Two legs of a folding tripod each need a catch for a brace; one design should serve both, 6,000 a year.

The brace ends in a plumb hook of 10 mm round rod, dropped in from above. Take the hook's centre as datum, at the catch's level. The leg is a 34 mm steel tube. Its axis passes 23.7 mm to one side and 48.5 mm further out on one leg, leaning 26.5° outward going down. On the other leg, seen mirrored, that is 50 mm and 33°.

The brace pulls away from the leg with about 260 N and props it outward with about 60 N. Play should be no more than a millimetre or so. Turning the brace's adjuster tries to roll the hook out sideways, which must not happen. The hook must lift out past the tube. The catch stays on the leg for good, outdoors.

The hook needs a ring round it, open only upwards and downwards. An 8 mm round rod of mild steel is bent into an eye with an 11 mm hole, 1 mm wider than the hook. The rod then turns back on itself at a neck, where only about 1.2 mm stays open. The hook pulls on the bow, is propped against the neck, and can't roll out of either.

From the neck two straight arms, each 38 mm long, splay 27° to each side. One lies along the side of the tube and the other against its slanting inner face. This sets the eye beside the tube, clear for lifting, and gives two places to weld. The small difference between the two legs' lean is taken up by where the arms touch.

All bends have an inside radius of 5.5 mm, more than half the rod. The staple is powder coated with its leg.

The part in CadQuery (millimetres):

```python
"""Hook staple. Origin in its eye, 1 mm wider than the hook, which pushes into the pinched neck or pulls on the bow; the arms are welded to the tube."""

import math

import cadquery as cq

STAPLE_ROD, STAPLE_R = 8, 9.5
STAPLE_NECK = 48
STAPLE_SPLAY = 27
STAPLE_ARM = 38
ROD_CHAMFER = 1


def polar(r, angle, centre=(0, 0)):
    """Point at a radius and angle from a centre."""
    a = math.radians(angle)
    return centre[0] + r * math.cos(a), centre[1] + r * math.sin(a)


def mirrored(point):
    """Point on the other side of the staple."""
    return point[0], -point[1]


def bent(path, d):
    """Round rod along a path."""
    wire = path.val()
    start = cq.Plane(origin=wire.positionAt(0), xDir=(0, 0, 1), normal=wire.tangentAt(0))
    rod = cq.Workplane(start).circle(d / 2).sweep(path)
    return rod.faces("%PLANE").edges().chamfer(ROD_CHAMFER)


eye = polar(STAPLE_R, STAPLE_NECK)
neck_centre = polar(2 * STAPLE_R, STAPLE_NECK)
neck_mid = polar(STAPLE_R, (450 + STAPLE_NECK + STAPLE_SPLAY) / 2, neck_centre)
neck = polar(STAPLE_R, 270 + STAPLE_SPLAY, neck_centre)
arm = polar(STAPLE_ARM, STAPLE_SPLAY, neck)

path = (
    cq.Workplane("XY")
    .moveTo(*arm)
    .lineTo(*neck)
    .threePointArc(neck_mid, eye)
    .threePointArc((-STAPLE_R, 0), mirrored(eye))
    .threePointArc(mirrored(neck_mid), mirrored(neck))
    .lineTo(*mirrored(arm))
    .wire()
)

result = bent(path, STAPLE_ROD)
```
